To measure how far an insect walks on a ball, a 6 mm roller runs against the ball and turns this part in a photo-interrupter. Origin on the roller's axis at the outer face of its bearing, z outward, in mm.

- Journal: 2.98 diameter, ending at z 5.5. The part is bonded on.
- It holds the bearing's inner ring, 4.3 outside diameter, and must not touch the rest of the bearing.
- Interrupter: a gap 3 wide about z 4.5. The gap's floor is 7.26 from the axis and its top 3.06. The housing is 5.5 long in z. These heights may vary by 0.35.
- The interrupter gives four counts for each opening. One count may be at most 1 mm of travel at the roller's skin.
- Little inertia: the drive is 0.02 N mm.
- Ten a year.

The roller's skin travels 18.8 mm a turn. Eight slots give 32 counts, or 0.59 mm each.

The disc is 13 across, so its rim dips 3.4 into the gap and stays 0.76 above the floor, or 0.4 at the worst heights. It is 1 thick and runs in the middle of the gap with 1 mm on each side.

The slots are 1.5 wide, open at the rim, and start 2.75 from the axis. That is above the gap's top, so nearly all of the disc's reach chops light. The teeth are still 1.18 wide at their narrowest.

A hub, 5 across and 4 long, carries the disc out to the gap. It passes over the interrupter's housing with 0.56 to spare. Its nose tapers to 4.3, so it bears on the inner ring alone.

I turn and ream it in one piece from aluminium bar, for low inertia, and then mill the slots.

CAD program (CadQuery, mm):

```python
"""Encoder disc. Bonded on the roller with retaining compound; its nose, at z = 0, holds the bearing's inner ring to the shoulder."""

import cadquery as cq

BEARING_BORE = 3
BEARING_RING_D = 4.3
DISC_D, DISC_T, DISC_HUB_D, DISC_HUB_L, DISC_BORE = 13, 1, 5, 4, BEARING_BORE
DISC_SLOTS, DISC_SLOT_W, DISC_SLOT_R = 8, 1.5, 3.5

disc = (
    cq.Workplane("XY", origin=(0, 0, DISC_HUB_L))
    .circle(DISC_D / 2)
    .extrude(DISC_T)
    .polarArray(DISC_SLOT_R + DISC_D / 4, 0, 360, DISC_SLOTS)
    .slot2D(DISC_D / 2 + DISC_SLOT_W, DISC_SLOT_W)
    .cutBlind(DISC_T)
)
hub = (
    cq.Workplane("XY")
    .circle(DISC_HUB_D / 2)
    .extrude(DISC_HUB_L)
    .faces("<Z")
    .chamfer((DISC_HUB_D - BEARING_RING_D) / 2)
)

result = disc.union(hub).faces(">Z").workplane(origin=(0, 0, 0)).hole(DISC_BORE)
```
